This member ties the front and rear legs together on one side of a drone's landing gear. The same part must serve left and right, turned half round about the vertical.

Measure from its middle, on the right-hand side, with the nose as plus:

- The legs are 18 mm tubes, with their axes at ±120 mm. Clamp-on tees for 18 mm tube join the part to them, with M3 bolts at ±99 mm that rise outward at 17 degrees.
- A cross bar meets it at -56 mm through another such tee, with a vertical M3 bolt. On the left the bar is also 56 mm toward the tail.
- A boom mount, bored 18.1 mm, is held at +4 mm by an M3 bolt that rises outward at 2 degrees.

In a 3 g landing the cross bar pulls sideways with 190 N. The boom twists the part with 3.6 N m. It meets wet grass and fertiliser. We need 200 a year.

The tees and the boom mount all fit 18 mm tube, so I use drawn 7075 tube with a 1 mm wall, sawn to 221.5 mm. Each end stops 9.25 mm from the leg's axis, which is 0.25 mm clear of the leg tube.

The cross bar's pull bends it by 190 × 64 × 176 / 240 = 8.9 N m. Over a section modulus of 215 mm³ that is about 41 MPa. The bolt hole there runs vertically while the bending is sideways, so the hole lies where the stress is lowest. The boom's twist adds about 8 MPa of shear.

Five 3.4 mm cross holes are drilled in one jig, which sets their three directions: 17 degrees at the ends, vertical for the cross bar and 2 degrees for the boom. The vertical hole is made at both +56 and -56 mm. One of them stays empty on each side, and in return a single part serves left and right. Anodising protects it.

The part in CadQuery (millimetres):

```python
"""Side rail, stood on its tail end: z = 0 is that end, not the middle. As fitted on the right, +z looks to the nose, +x outward and -y up."""

from math import cos, radians, sin
import cadquery as cq

TUBE_D, TUBE_WALL = 18, 1
CLEAR = {3: 3.4, 4: 4.5, 5: 5.5}  # ISO 273 medium
LEG_Y = 120
SPLAY = 17
BAR_Y = -56
TEE_BOLT = 21
TUBE_END = 9.25
BOOM_LEAN = 2
BOOM_CLAMP_T = 16
KNUCKLE_T = 8
Y = (0, 1, 0)


def polar(r, angle):
    return r * cos(radians(angle)), r * sin(radians(angle))


def across(d, z, along, size):
    """A cross hole through something of that size that stands on the z axis."""
    plane = cq.Plane(origin=(0, 0, z), xDir=(0, 0, 1), normal=along)
    return cq.Workplane(plane).circle(d / 2).extrude(size, both=True)


RAIL_L = 2 * (LEG_Y - TUBE_END)
BOOM_BOLT_Y = (BOOM_CLAMP_T - KNUCKLE_T) / 2
RAIL_BORES = [*[across(CLEAR[3], RAIL_L / 2 + way * (LEG_Y - TEE_BOLT), (*polar(1, -SPLAY), 0), TUBE_D) for way in (-1, 1)],
              *[across(CLEAR[3], RAIL_L / 2 + way * BAR_Y, Y, TUBE_D) for way in (-1, 1)],
              across(CLEAR[3], RAIL_L / 2 + BOOM_BOLT_Y, (*polar(1, -BOOM_LEAN), 0), TUBE_D)]

result = cq.Workplane("XY").circle(TUBE_D / 2).circle(TUBE_D / 2 - TUBE_WALL).extrude(RAIL_L)
for bore in RAIL_BORES:
    result = result.cut(bore)
```
